Piston for a 25 mm air cylinder, double-acting, 6 bar, so 295 N. It goes on the end of a rod that is 9.98 mm over its chrome, narrows to 9.3 mm over its last millimetre and has an M5 thread 8.5 mm deep in the end. The bought seal is 2.6 mm wide, 20.8 mm inside and 25.8 mm outside when free.

Datum is the tube's mouth. With the clamp closed, the rod's end face is 7.7 mm inside it. A gland takes up the first 5 mm. The tube is widened to 26.2 mm as far as 10.3 mm, then ramps down to the bore by 11.3 mm; the seal must stay behind that. Air for the return stroke enters between 8.3 and 10.3 mm. With the clamp open, the rod's end is 8.4 mm short of a rubber ring, 19 mm inside, that the piston should land on. No air may leak along the screw. We build 1,500 a year.

From the rod's end the piston reaches 8.5 mm back, so it just squeezes the rubber ring, and 2 mm forward as a 10 mm seat that centres the rod. That makes it 10.5 mm long. The seal's groove is 3 mm wide and starts 1 mm from the rear face, which keeps the seal's crown 2 mm behind the ramp when closed.

Only the rear 5.5 mm has the full 24.7 mm diameter. The front is 21 mm, so return air finds a ring 2.6 mm wide and can spread over the piston at once.

An M5 screw sits in a 9 mm counterbore 5.2 mm deep, clear of the landing face. An O-ring recess, 7.8 mm wide and 0.8 mm deep, lies under the rod's end and seals the screw's hole. The rod still bears on 20 mm²; 3 kN of screw force there is 150 MPa, which 6061-T6 stands. All of it is turned from bar.

CAD program (FreeCAD, mm):

```python
"""Piston. z = 0 is its rear face, which lands on the rubber ring; z runs toward the rod and the tube's mouth."""

import FreeCAD as App
import Part
from FreeCAD import Vector

M5_CLEAR = 5.3
LEAD_IN = 0.3  # chamfer on seats and on what enters them
PISTON_D, PISTON_L, PISTON_NOSE_D, PISTON_LAND = 24.7, 10.5, 21, 5.5
PISTON_GROOVE_D, PISTON_GROOVE = 20.8, (1, 4)  # the seal's crown stops 2 short of the ramp
PISTON_SINK_D, PISTON_SINK, ROD_SEAT_D, ROD_SEAT = 9, 5.2, 10, 2
END_SEAL_D, END_SEAL_DEPTH = 7.8, 0.8  # O-ring 5.5 x 1 under the rod's end seals the screw's hole


def turned(*corners):
    """A solid of revolution about z through corners (diameter, z)."""
    points = [Vector(d / 2, 0, z) for d, z in corners]
    face = Part.Face(Part.makePolygon(points + points[:1]))
    return face.revolve(Vector(0, 0, 0), Vector(0, 0, 1), 360)


g0, g1 = PISTON_GROOVE
seat_z = PISTON_L - ROD_SEAT
seal_z = seat_z - END_SEAL_DEPTH

piston = turned(
    # outside, from the rear face to the nose
    (PISTON_SINK_D, 0),
    (PISTON_D - 2 * LEAD_IN, 0),
    (PISTON_D, LEAD_IN),
    (PISTON_D, g0),
    (PISTON_GROOVE_D, g0),
    (PISTON_GROOVE_D, g1),
    (PISTON_D, g1),
    (PISTON_D, PISTON_LAND),
    (PISTON_NOSE_D, PISTON_LAND),
    (PISTON_NOSE_D, PISTON_L - 0.5),
    (PISTON_NOSE_D - 1, PISTON_L),
    # inside, from the rod's seat back to the screw head's sink
    (ROD_SEAT_D + 2 * LEAD_IN, PISTON_L),
    (ROD_SEAT_D, PISTON_L - LEAD_IN),
    (ROD_SEAT_D, seat_z),
    (END_SEAL_D, seat_z),
    (END_SEAL_D, seal_z),
    (M5_CLEAR, seal_z),
    (M5_CLEAR, PISTON_SINK),
    (PISTON_SINK_D, PISTON_SINK),
)

result = piston
Part.show(result)
```
